The encoder of a servo motor sits in a cup at the rear, and this part shuts it against coolant and chips.

- The cup's rim is a cross 176.5 mm across, with arms 102.5 mm wide round a 169.5 mm barrel.
- The rim is cut back at four arm corners round M8 screw heads. These lie on a 180 mm circle at 60°, 150°, 240° and 330°; the cut runs 7.5 mm inside each screw's centre.
- Four M4 threads at (81, 45), (−45, 81), (−81, −45) and (45, −81) from the axis. These places and the angles above are as seen from the shaft's output end; from behind they are mirrored.
- A foam gasket on the rim is squeezed from 2 to 1.3 mm, down to a stop ring at each screw.
- Nothing may overhang the rim or cover the M8 heads.
- Everything inside stays at least 2 mm clear of the rim's plane.
- 3,000 a year; it comes off for service.

With everything inside clear of the rim's plane, a flat plate is enough. At 3,000 a year a laser cuts the outline and holes without a blanking die. The sheet is 5052-H32, painted against coolant.

The plate is 3 mm thick because it has to press the foam evenly between screws about 131 mm apart. Its outline follows the rim and measures 175.6 mm across, so it ends at least 0.4 mm inside the edge when it is centred. The screws have 0.25 mm of play in their holes: a plate that ended only 0.05 mm inside could overhang the rim by 0.2 mm, while this one stays at least 0.15 mm inside it. The foam is stuck to the plate and shifts with it, so the gasket's designer is asked to cut it to the same outline. The corners are cut back to 7.9 mm inside each M8 screw's centre, 0.4 mm further than the rim, which leaves the M8 heads free. Eight outer corners are rounded to 2 mm. The four at the inner ends of the cut-backs stay square, as the edge beside them is too short for that radius; they are filed blunt before painting. Four 4.5 mm holes take the M4 screws. There are no bends, so the sealing face is as flat as the sheet.

The model, in CadQuery:

```python
"""Encoder cover. The origin is on the shaft's axis, in the outer face; z points toward the motor, and the foam lies on the face at z = 3."""

from math import cos, hypot, radians, sin
import cadquery as cq

CLEARANCE = {2: 2.4, 3: 3.4, 4: 4.5, 6: 6.6, 8: 9}  # ISO 273, medium
TIE_PCD = 180
TIE_ANGLES = (60, 150, 240, 330)
DOWEL_AT = (-45, 81)
FRAME_W = 178
ARM_W = 104
BARREL_D = 171
NOOK_R = 3
NOTCH_R = 7.2
DIE_R = 1
COVER_T = 3
COVER_INSET = 1.2  # with NOTCH_INSET, it keeps the plate inside the rim when it shifts by the screws' play of 0.25
NOTCH_INSET = 0.7


def polar(r, angle):
    return r * cos(radians(angle)), r * sin(radians(angle))


def spaced(count, first=0):
    return [first + 360 * k / count for k in range(count)]


def cross_plate(inset=0):
    """The motor body's outline: a barrel with four arms. The cup tapers from it to the slightly smaller rim."""
    barrel_r = BARREL_D / 2 - inset
    length, width = FRAME_W - 2 * inset, ARM_W - 2 * inset
    return (
        cq.Workplane("XY")
        .circle(barrel_r)
        .extrude(COVER_T)
        .union(cq.Workplane("XY").rect(length, width).extrude(COVER_T))
        .union(cq.Workplane("XY").rect(width, length).extrude(COVER_T))
        .edges("|Z")
        .filter(lambda e: abs(hypot(e.Center().x, e.Center().y) - barrel_r) < 0.01)
        .fillet(NOOK_R + inset)
    )


def notch(grow=0):
    """The corner that is cut back round a rear frame screw."""
    x, y = polar(TIE_PCD / 2, TIE_ANGLES[0])
    return (
        cq.Workplane("XY")
        .box(ARM_W / 2, ARM_W / 2, COVER_T, centered=False)
        .edges("|Z")
        .fillet(NOTCH_R + grow)
        .translate((x - NOTCH_R - grow, y - NOTCH_R - grow, 0))
    )


def cover_screws():
    """One in each arm, opposite its frame screw; DOWEL_AT is the place of the second."""
    x, y = DOWEL_AT
    return [(y, -x), (x, y), (-y, x), (-x, -y)] if False else [(y, -x), (x, y), (-y, x), (-x, -y)]


cover = cross_plate(COVER_INSET)
for turn in spaced(4):
    cover = cover.cut(notch(NOTCH_INSET).rotate((0, 0, 0), (0, 0, 1), turn))

cover = (
    cover.edges("|Z")
    .filter(lambda e: hypot(e.Center().x, e.Center().y) > FRAME_W / 2 + 1)
    .fillet(2 * DIE_R)
    .faces(">Z")
    .workplane(origin=(0, 0, COVER_T))
    .pushPoints(cover_screws())
    .hole(CLEARANCE[4])
)

result = cover
```
